Two of these a year run along under the floor of a rover's body and carry it. Each spans 808 mm from the front plate to the rear plate; both plates are held by one M8 screw on its axis. Measured from the front end, M6 bolts come down through the floor at 45 and 80 mm into a knee, at 338 and 458 into the suspension hanger, and at 768 to a nut below. Screw heads 9.5 mm across stand 2.75 mm out of the floor's underside at 10, 363 and 716. An arm toward one side of the front plate loads the nearer part's front end with 40 N m and 75 N.

I take 30 mm slotted profile in 6063-T6 and saw it to 808 mm. Its 6.8 mm core is the tapping size for M8, so each end needs only a thread, 22 mm deep, for the plates. The slots stay free for clips and later equipment.

Five 6.6 mm holes run down through the top and bottom slots. There they cut only the core, where bending stress is low. At the first hanger bolt the arm bends the rail with 40 + 75 x 0.338 = 65 N m; on roughly 2.4 cm³ that is 27 MPa.

The floor must lie flat on the rail, but three screw heads stand out of it and are wider than the 8.2 mm slot. I open the slot there with an 11 mm drill, 3 mm deep. A jig places all the holes, so both rails match the floor.

CAD program (FreeCAD, mm):

```python
"""Rail. z runs from the front end to the rear, and x is up."""

import FreeCAD as App
import Part
from FreeCAD import Vector

NX = Vector(-1, 0, 0)
PZ = Vector(0, 0, 1)
NZ = Vector(0, 0, -1)
CLEAR = {2: 2.4, 3: 3.4, 4: 4.5, 5: 5.5, 6: 6.6, 8: 9}
RAIL = {"a": 30, "slot": 8.2, "lip": 2.2, "cavity": 16.5, "deep": 9, "bore": 6.8}  # profile 30, slot 8
POST = {"a": 20}  # profile 20, slot 5
FRONT_Y = -398
RAIL_END = 410
POST_PITCH = 353
POSTS_Y = [FRONT_Y + POST["a"] / 2 + k * POST_PITCH for k in range(4)]
KNEE_BOLTS = (45, 80)
HANGER_BOLT, FLOOR_BOLT_Y = 60, 370
FLOOR_BOLTS_Y = [*(FRONT_Y + y for y in KNEE_BOLTS), -HANGER_BOLT, HANGER_BOLT, FLOOR_BOLT_Y]


def drilled(shape, d, spots, way, depth):
    """Holes that start at spots."""
    return shape.cut([Part.makeCylinder(d / 2, depth, Vector(*p), way) for p in spots])


def cleared(shape, m, spots, way, depth):
    """Clearance holes for metric screws."""
    return drilled(shape, CLEAR[m], spots, way, depth)


def tapped(shape, m, spots, way, depth):
    """Metric threads, cored (the stock has the hole)."""
    return drilled(shape, m, spots, way, depth)


def slotted(p):
    """The outline of a square profile with a T-slot in each face."""
    h, floor = p["a"] / 2, p["a"] / 2 - p["deep"]
    web = p["a"] / 18
    half = [
        (p["slot"] / 2, h),
        (p["slot"] / 2, h - p["lip"]),
        (p["cavity"] / 2, h - p["lip"]),
        (p["cavity"] / 2, p["cavity"] / 2 + web),
        (floor - web, floor),
    ]
    side = [(h, h - 1), (h - 1, h), *half, *[(-x, y) for x, y in half[::-1]]]
    return [(x * c - y * s, x * s + y * c) for c, s in ((1, 0), (0, 1), (-1, 0), (0, -1)) for x, y in side]


def profile(p, length):
    points = [Vector(x, y, 0) for x, y in slotted(p)]
    bar = Part.Face(Part.makePolygon(points + points[:1])).extrude(Vector(0, 0, length))
    return drilled(bar, p["bore"], [(0, 0, 0)], PZ, length)


length, top = RAIL_END - FRONT_Y, RAIL["a"] / 2
rail = profile(RAIL, length)
rail = tapped(rail, 8, [(0, 0, 0)], PZ, 22)
rail = tapped(rail, 8, [(0, 0, length)], NZ, 22)
rail = cleared(rail, 6, [(top, 0, y - FRONT_Y) for y in FLOOR_BOLTS_Y], NX, RAIL["a"])
rail = drilled(rail, 11, [(top, 0, y - FRONT_Y) for y in POSTS_Y[:3]], NX, 3)  # room for the posts' screws

result = rail
Part.show(result)
```
